Rain must not get in between a drone's plastic canopy and the flat deck it stands on. The canopy comes off for service and goes back many times. Design the seal for the front part of the joint. Origin on the deck's top, x left, y aft, in mm.

- The canopy's rim is 1.7 thick and stops 3 above the deck.
- The deck ends at x = ±73.5. Side panels 1.5 thick stand against its edges, their tops flush with it, and carry the outer part of the seal.
- Its outer edge runs across the nose at y = −112 from x = −47 to 47, slants back to (±75, −85), then follows x = ±75.
- Another seal takes over at y = 131.
- Eight screw heads, 5.7 across and 1.7 high, stand on the deck at x = ±69.5, y = −90, −80, 14 and 24.
- Four light screws close the canopy, so the seal must be soft.
- IP54; 150 a year.

Four light screws can't squeeze solid rubber along more than half a metre of rim, so this is closed-cell foam. It is 4.5 mm thick, a lower layer of 2 mm and an upper one of 2.5 mm glued together, and the 3 mm gap presses it by a third. Each layer is a U cut by laser from sheet in one piece, with no joints at the front corners.

The band is 6 mm wide under a 1.7 mm rim, which forgives a canopy set down a little off its place. Its outer edge follows the rim, and it ends square at y = 131.

Round 6 mm notches keep the foam from riding up on the screw heads. Six of them go through both layers and leave 2.5 mm of foam outside the head, enough for the whole rim. The front head on each side lies under the slanted corner, so its notch breaks through the outer edge. If it goes through both layers, the foam starts 3.2 mm in from the edge and the rim is only 1.7 mm thick, so about 6 mm of rim has no foam under it, rain can get in and the seal misses IP54. These two notches are therefore cut in the lower layer only. The upper layer runs on over the head, where the 1.3 mm of room above it presses the 2.5 mm of foam by about half, so the whole rim has foam under it. The lower layer is glued to the deck and shuts the notch inboard.

About half of each front head stands outside the canopy, so the deck's designer is asked to have these two screws set with sealant under their heads. The glue between the layers is put on the lower one, so the foam doesn't stick to the head and its edge can be pushed back for the key. Those two places are the ones to watch in the spray test.

CAD program (FreeCAD, mm):

```python
"""Canopy gasket."""

import math
import FreeCAD as App
import Part
from FreeCAD import Vector

SIDES = (1, -1)
HALF_WIDTH = 75
PANEL_T = 1.5
DECK_T = 2
INSIDE = HALF_WIDTH - PANEL_T
MAIN_Z, POST_LENGTH = 391, 41  # underside of main deck
MAIN_TOP = MAIN_Z + DECK_T
UPPER_Z = MAIN_TOP + POST_LENGTH
UPPER_TOP = UPPER_Z + DECK_T
CLEAT = 8
CLEAT_DECK = 5
CLEAT_X = INSIDE - CLEAT / 2
CLEAT_Y = (-85, 19)
ROOF = [(-112, 439), (-110, 468)]  # the nose, from the rim up
ROOF_HALF = 47
NOSE_DROP = 27
RIM_Z, SKIRT_Z, SKIRT_Y, GASKET_W = 439, 400.5, (133, 156), 6
GASKET_T = 4.5
GASKET_LOWER_T = 2  # the lower of its two layers, a little thicker than the screw heads are high
RIM_GAP, SKIRT_SLOPE = RIM_Z - UPPER_TOP, (SKIRT_Y[1] - SKIRT_Y[0]) / (RIM_Z - SKIRT_Z)


def both_sides(half):
    """A closed outline from its half at +x."""
    return [*half, *[(-x, y) for x, y in reversed(half)]]


def rim_section(inset, end):
    """The canopy's outline at its rim, less inset all round and cut off at y = end."""
    (ay, az), (by, bz) = ROOF
    lean = math.hypot(by - ay, bz - az) / (bz - az)
    slope = NOSE_DROP / (HALF_WIDTH - ROOF_HALF)
    tilt = math.hypot(1, slope)
    side = HALF_WIDTH - inset
    return both_sides([
        (side, end),
        (side, ay + (slope * (side - ROOF_HALF) + inset * tilt) * lean),
        (ROOF_HALF - inset * (tilt - 1) / slope, ay + inset * lean),
    ])


def step_y(z, gap=RIM_GAP):
    """The line that runs gap ahead of the slanted step in the canopy's rim."""
    return SKIRT_Y[0] + (RIM_Z - z) * SKIRT_SLOPE - gap * math.hypot(1, SKIRT_SLOPE)


STEP_TOP = step_y(UPPER_TOP)
heads = [(s * CLEAT_X, y + t * CLEAT_DECK) for y in CLEAT_Y for s in SIDES for t in SIDES]
front_heads = [p for p in heads if p[1] == min(y for _, y in heads)]  # these lie under the rim's slanted corners

outer, inner = rim_section(0, STEP_TOP), rim_section(GASKET_W, STEP_TOP)
points = [Vector(x, y, 0) for x, y in outer + inner[::-1]]
seal = Part.Face(Part.makePolygon(points + points[:1])).extrude(Vector(0, 0, GASKET_T))

holes = [Part.makeCylinder(3, GASKET_T + 2, Vector(x, y, -1)) for x, y in heads if (x, y) not in front_heads]
# notched in the lower layer only, so that the rim has foam under it here too
notches = [Part.makeCylinder(3, GASKET_LOWER_T, Vector(x, y, 0)) for x, y in front_heads]
result = seal.cut(holes + notches).removeSplitter()

Part.show(result)
```
